Design the lower half of a clamp that holds a battery tube on the floor plate of an underwater vehicle. Heights are from the ground, and x is from the centreline.

- Tube: 76.2 mm outside, hard anodised, axis at height 45.5.
- Floor plate: from height 1 to 11, with a slot 84 mm across the vehicle and 25.6 mm along it. The tube's lowest point is below the plate's top.
- The upper clamp half has its face at height 45.65, with M5 threads at x = ±54. The screws come up through the floor plate.
- The clamp must hold the tube without overstraining if the screws are set hard.
- Load: 350 N down from the tube, if one clamp takes it all.
- Nothing may touch the ground.
- Salt water; 240 pieces a year.

The tube dips below the floor plate's top, so the saddle has to reach down through the slot. I give it a foot 68 mm wide that ends at height 0.5, and shoulders out to x = ±64 that rest on the plate.

Acetal is stiff, doesn't corrode and won't scratch the tube's coating. The profile is routed from plate planed to 25 mm, which fits the slot with 0.3 mm a side. Unplaned plate won't do: it is sold oversize, often by more than the 0.6 mm to spare. The two 5.5 mm screw holes are then drilled in a jig.

The top face stops at height 45.35, so the halves start 0.3 mm apart. Hard tightening closes that gap and goes no further: 0.6 mm over the tube's 239 mm girth is 0.25% strain.

The thin place is the 6.9 mm under the tube. With 350 N in the middle of the 84 mm slot it would see 7,350 / 198 = 37 MPa. Acetal yields at about 65, so I want this load tested.

The part in CadQuery (millimetres):

```python
"""Keel saddle, lying flat: x across the vehicle from its centreline, y the height from the ground, z along the vehicle."""

import cadquery as cq

CLEAR = {3: 3.4, 4: 4.5, 5: 5.5, 6: 6.6}
BOTTOM_Z = 1.0
BOTTOM_T = 10.0
BOTTOM_TOP = BOTTOM_Z + BOTTOM_T
POWER_Z = 45.5
SADDLE_GAP = 0.3
SADDLE_LOW = 64.0
KEEL_W, KEEL_T, KEEL_FOOT = 68.0, 25.0, 0.5
LOW_SCREW_X = 54.0
POWER_OD = 76.2


def mirrored(half):
    """Corners of one half, followed by their images across x = 0."""
    return half + [(-x, y) for x, y in half[::-1]]


keel_corners = cq.selectors.BoxSelector(
    (-KEEL_W / 2 - 1, BOTTOM_TOP - 1, -1), (KEEL_W / 2 + 1, BOTTOM_TOP + 1, 1)
)

body = (
    cq.Workplane("XY")
    .polyline(mirrored([
        (KEEL_W / 2, KEEL_FOOT),
        (KEEL_W / 2, BOTTOM_TOP),
        (SADDLE_LOW, BOTTOM_TOP),
        (SADDLE_LOW, POWER_Z - SADDLE_GAP / 2),
    ]))
    .close()
    .extrude(KEEL_T / 2, both=True)
    .edges("|Z").edges(keel_corners).fillet(3.6)
    .edges("|Z").edges("<X or >X or <Y or >Y").fillet(2)
)

power_tube = (
    cq.Workplane("XY", origin=(0, POWER_Z, 0))
    .circle(POWER_OD / 2)
    .extrude(KEEL_T, both=True)
)

screws = (
    cq.Workplane("XZ", origin=(0, POWER_Z, 0))
    .pushPoints([(side * LOW_SCREW_X, 0) for side in (1, -1)])
    .circle(CLEAR[5] / 2)
    .extrude(POWER_Z)
)

result = body.cut(power_tube).cut(screws)
```
